A Porro prism, 60 mm across its long face, 28 mm wide and 63 g, sends a microscope's beam back 32 mm higher. Its two short faces are silvered and backed, so they may be bonded. This part carries it with the right-angled edge level, pointing rearward, 41 mm above the bottom of a groove in the chassis floor.

Fitters set focus by sliding part and prism 2.5 mm either way along the beam, in this groove, which is 28.04 mm wide and 6 mm deep. They lock it from below through two 4.5 mm slots, centred 12 mm ahead of the prism's edge and 4 mm behind it. A lens flange ends 23 mm ahead of that edge. The cover slopes behind: 16 mm from the edge at 15 mm above the groove's bottom, 3 mm at 65 mm. We build 400 a year.

The prism needs two flat faces at right angles, so I mill a vee into an aluminium block and bond the silvered faces to it. The block is 28 mm wide, like the prism, and the groove guides it with 0.04 mm of play.

An 11 mm wide round relief at the vee's root reaches 0.5 mm past the prism's edge. The sharp glass touches nothing there, and a stout cutter can do the work. About 20 mm of bonding face remains on each side.

The front stands 20 mm ahead of the edge, so 0.5 mm stays free of the lens flange at full forward slide. The back slopes with the cover and still leaves over 4 mm of metal behind the relief. Two M4 threads, 10 mm deep in the underside, take the locking screws. Black anodising keeps stray light down.

CAD program (CadQuery, mm):

```python
"""Mirror block. A vee for the two silvered faces of the Porro prism.

x runs rearward from the lens flange's axis, z up from 3 mm below the groove's bottom.
The prism's edge lies at x = 54, z = 44, with the block at mid-slide.
"""

import cadquery as cq

PITCH = {2: 0.4, 2.5: 0.45, 3: 0.5, 4: 0.7, 5: 0.8, 8: 1.25}
SEAT = 3
TAIL = 70
FLANGE_D = 62
LOW_BEAM = 28
FOLD_X = 38
HIGH_BEAM = 60
PORRO = (60, 28)
FOCUS = 2.5  # the mirror block slides so far either way, and the eyepieces' image twice as far
APEX = (FOLD_X + (HIGH_BEAM - LOW_BEAM) / 2, (LOW_BEAM + HIGH_BEAM) / 2)

BLOCK_SCREWS = [(x, 0) for x in (42, 58)]


def tapped(body, plane, points, d, depth):
    """Tapped holes that run along the plane's normal, each with its tap drill below."""
    return (
        body.copyWorkplane(plane)
        .pushPoints(points)
        .circle(d / 2)
        .cutBlind(depth)
        .copyWorkplane(plane)
        .pushPoints(points)
        .circle((d - PITCH[d]) / 2)
        .cutBlind(depth + 2 * PITCH[d])
    )


(apex, middle), front, relief = APEX, FLANGE_D / 2 + FOCUS + 0.5, 5.5
top = middle + apex - front + 4

block = (
    cq.Workplane("XZ")
    .polyline([
        (front, SEAT),
        (TAIL - 4, SEAT),
        (TAIL - 4, 18),
        (53, top),
        (front, top),
        (front, middle + apex - front),
        APEX,
        (front, middle - apex + front),
    ])
    .close()
    .extrude(PORRO[1] / 2, both=True)
)
slot = (
    cq.Workplane("XZ")
    .center(apex + 0.5 - 2 * relief, middle)
    .slot2D(4 * relief, 2 * relief)
    .extrude(PORRO[1] / 2, both=True)
)
block = block.cut(slot)

result = tapped(block, cq.Workplane("XY", origin=(0, 0, SEAT)), BLOCK_SCREWS, 4, 10)
```
